The cutter head of a wall scraper has a cross bar of 25 x 40 x 2 mm stainless box tube. A removable side arm mounts on each end of it, and the two arms carry the bearings of a spinning drum. Design the piece that closes the bar's end and receives the arm.

From the centre of the bar's end, the 12 mm thick arm has clearance holes for M6 screws 11 mm to each side along the 40 mm direction. It also has holes for 4 mm dowels 7 mm to each side along the 25 mm direction. The drum's axis is 87.5 mm away. Allow 60 N there on one arm.

The bearings at the two ends must line up after welding, and again each time an arm has been off. Wet dust. 600 a year.

A 6 mm stainless plate, laser-cut to the bar's own 25 x 40 mm outline with the same rounded corners, is welded on round its edge. Six millimetres gives an M6 screw six turns of thread. All four holes fall inside the tube's 21 x 36 mm bore, so drills, taps and screw ends run out into free space.

The dowels, not the screws, set the arm's position. The drum load makes 60 N x 87.5 mm = 5.3 N m. Over dowels 14 mm apart, that is 375 N each. The one nearer the drum also takes half of the 60 N itself, which makes 405 N, or 32 MPa in shear.

Welding pulls the plates out of line and out of square. A face that is 0.1 mm out over its 25 mm tilts the arm's bearing by 0.23 degrees, and a plain ball bearing takes less than 0.2. So both faces are milled parallel on the welded bar, with 0.3 mm off each. The bar is cut 0.6 mm longer for this, and 5.7 turns of thread remain.

The laser cuts only a 3 mm hole where one of the screws will go. It lets the air out while the bar's ends are welded shut. The other holes are left out, because a reamer or tap only follows a hole that has moved. All four are drilled after the milling, through guide bushes, and the 5 mm tapping drill takes the small hole away. Then the threads are tapped and the dowel holes reamed, all in one jig that holds both ends.

The part in CadQuery (millimetres):

```python
"""End plate."""

import cadquery as cq

CORNER = 0.5
CROSS_BAR_W, CROSS_BAR_H, CROSS_BAR_WALL = 25, 40, 2  # box tube; its corner radius is wall + CORNER
END_PLATE_T = 6
FORK_SCREW_Z = 11
DOWEL_D = 4
DOWEL_X = 7

plate = (
    cq.Workplane("XY")
    .rect(CROSS_BAR_W, CROSS_BAR_H)
    .extrude(END_PLATE_T)
    .edges("|Z")
    .fillet(CROSS_BAR_WALL + CORNER)
)
plate = plate.cut(
    cq.Workplane("XY")
    .pushPoints([(0, -FORK_SCREW_Z), (0, FORK_SCREW_Z)])
    .circle(6 / 2)
    .extrude(END_PLATE_T)
)
plate = plate.cut(
    cq.Workplane("XY")
    .pushPoints([(-DOWEL_X, 0), (DOWEL_X, 0)])
    .circle(DOWEL_D / 2)
    .extrude(END_PLATE_T)
)

result = plate
```
